Two stainless KF50 flanges meet where a diffusion pump hangs from its analyser. Design the ring that lines them up and carries their O-ring.

Both flanges have flat faces with a plain 52.2 mm bore and no recess, and nothing may stand in that bore. Their rims are 75 mm across and 3 mm thick. The O-ring is 55 mm inside with a 5 mm cord, and needs 20 to 28 % squeeze whatever the force on the clamp's wing nut. It has to stay in the ring while the pump is lifted into place.

A hinged clamp closes round the joint. Its groove is 79.5 mm across at the root. Measured along the axis, it is 8.6 mm wide there and 9.8 mm wide at 75 mm diameter.

Air pressure presses the flanges together over the sealed 65 mm circle. The joint sees high vacuum inside and room air outside, and is opened for service, so the sealing faces must not be scratched. 1,500 a year.

With no recess in the flanges, the ring has to centre them by their rims. A collar on each side, 75.3 mm in bore and 2 mm long, slips over each 75 mm rim.

Between the collars a 3.9 mm web stops the flanges. The 5 mm cord is then squeezed by 1.1 mm, or 22 %, however hard the nut is turned. Air pressure adds about 330 N (0.1 N/mm² × 3,320 mm²). Over roughly 1,200 mm² of web that is only 0.3 MPa.

The O-ring lies inside the web, in a seat that is 65 mm across in the middle and 64.2 mm at the edges. The narrower edges keep it from dropping out.

The outside is 78.5 mm, which leaves 0.5 mm a side in the clamp. The whole ring is 7.9 mm high, since the groove is only about 8.9 mm wide at that diameter.

Aluminium is softer than stainless flanges, so it does not scratch their faces. The ring is round throughout and is turned.

The part in build123d (millimetres):

```python
"""Inlet ring."""

from build123d import *

KF_WEB, KF_LIP, CORD = 3.9, 2, 5  # the web stops the O-ring's squeeze at 22 %
KF50_D = 75
KF50_ORING = 55


def section(outside, inside=()):
    """Half section from two (radius, height) contours that both run upward."""
    with BuildSketch(Plane.XZ) as half:
        Polygon(*outside, *reversed(inside), align=None)
    return half.sketch


RING_H = KF_WEB / 2 + KF_LIP
OUTER_RING_D, OUTER_COLLAR, OUTER_SEAT = 78.5, KF50_D + 0.3, KF50_ORING + 2 * CORD
OUTER_RING_IN = [(OUTER_SEAT / 2, 0), (OUTER_SEAT / 2 - 0.4, KF_WEB / 2), (OUTER_COLLAR / 2, KF_WEB / 2), (OUTER_COLLAR / 2, RING_H)]

with BuildPart() as ring:  # KF50 outer ring
    revolve(section([(OUTER_RING_D / 2, 0), (OUTER_RING_D / 2, RING_H)], OUTER_RING_IN), Axis.Z)
    mirror(about=Plane.XY)

result = ring.part
```
